A track idler has to slide back when a stone gets caught, and this part carries it. Measure everything from the idler's axle.

The idler is 180 mm in radius with a hub 112 mm wide, on a 40 mm axle. An M10 bolt, 71 mm to one side of the centre line, must lock the axle from the front. The part slides in a beam 174 mm wide inside, between upper and lower rails 71 mm apart.

Behind it, 285 mm from the axle, sits a coil spring of 134 mm outside diameter and 26 mm wire. An M20 rod through the spring's centre ends 227 mm from the axle. Its 18 mm nut holds the preload when the track is off. The rod stays still while the idler moves back 25 mm.

The spring pushes with 25 kN, rising to 38 kN at full travel. Grease and mud all round; 800 a year.

A fork does the job: two arms for the axle and a back for the spring. I cut it in one piece from 75 mm S355 plate, mill both faces to 70 mm, then drill and ream it in a jig, so there is no weld in the load path.

The 70 mm thickness leaves 0.5 mm to each rail. Plate rolled at 70 mm can be more than 1 mm too thick and would jam there, hence the milling. The fork is 170 mm wide, with 2 mm to each beam wall, and its 114 mm gap leaves 1 mm each side of the hub. The arms are therefore 28 mm thick.

The gap runs back to 250 mm. The rod's end stands 47 mm behind the idler's rim, and 22 mm remain after the 25 mm recoil.

The 35 mm back is worst loaded with the track off. The nut then holds 25 kN at the middle while the spring bears near the arms. That bends it to about 60 MPa across the 20.5 mm rod hole. The M10 thread runs in from the nose of one arm to the axle bore.

The part in FreeCAD (millimetres):

```python
"""Idler yoke."""

import FreeCAD as App
import Part
from FreeCAD import Vector

PIN = 40
KEEPER = 10
YOKE_NOSE, YOKE_BACK, YOKE_H, YOKE_W, YOKE_IN, AXLE_KEEPER = 45, (250, 285), 70, 170, 114, 71


def upright_edges(shape, x):
    return [
        e
        for e in shape.Edges
        if e.BoundBox.ZLength > YOKE_H / 2 and abs(e.CenterOfMass.x - x) < 1e-4
    ]


def yoke_block(x_end, width, radius):
    block = Part.makeBox(
        x_end + YOKE_NOSE, width, YOKE_H, Vector(-YOKE_NOSE, -width / 2, -YOKE_H / 2)
    )
    return block.makeFillet(radius, upright_edges(block, x_end))


def yoke_blank():
    x0, x1 = YOKE_BACK
    outer = yoke_block(x1, YOKE_W, 20)
    inner = yoke_block(x0, YOKE_IN, 15)
    blank = outer.cut(inner)
    return blank.makeFillet(5, upright_edges(blank, -YOKE_NOSE))


pin_bore = Part.makeCylinder(PIN / 2, 2 * YOKE_W, Vector(0, -YOKE_W, 0), Vector(0, 1, 0))
back_bore = Part.makeCylinder(20.5 / 2, YOKE_BACK[1], Vector(0, 0, 0), Vector(1, 0, 0))
keeper_bore = Part.makeCylinder(
    KEEPER / 2, YOKE_NOSE, Vector(-YOKE_NOSE, -AXLE_KEEPER, 0), Vector(1, 0, 0)
)

result = yoke_blank().cut(pin_bore).cut(back_bore).cut(keeper_bore)
Part.show(result)
```
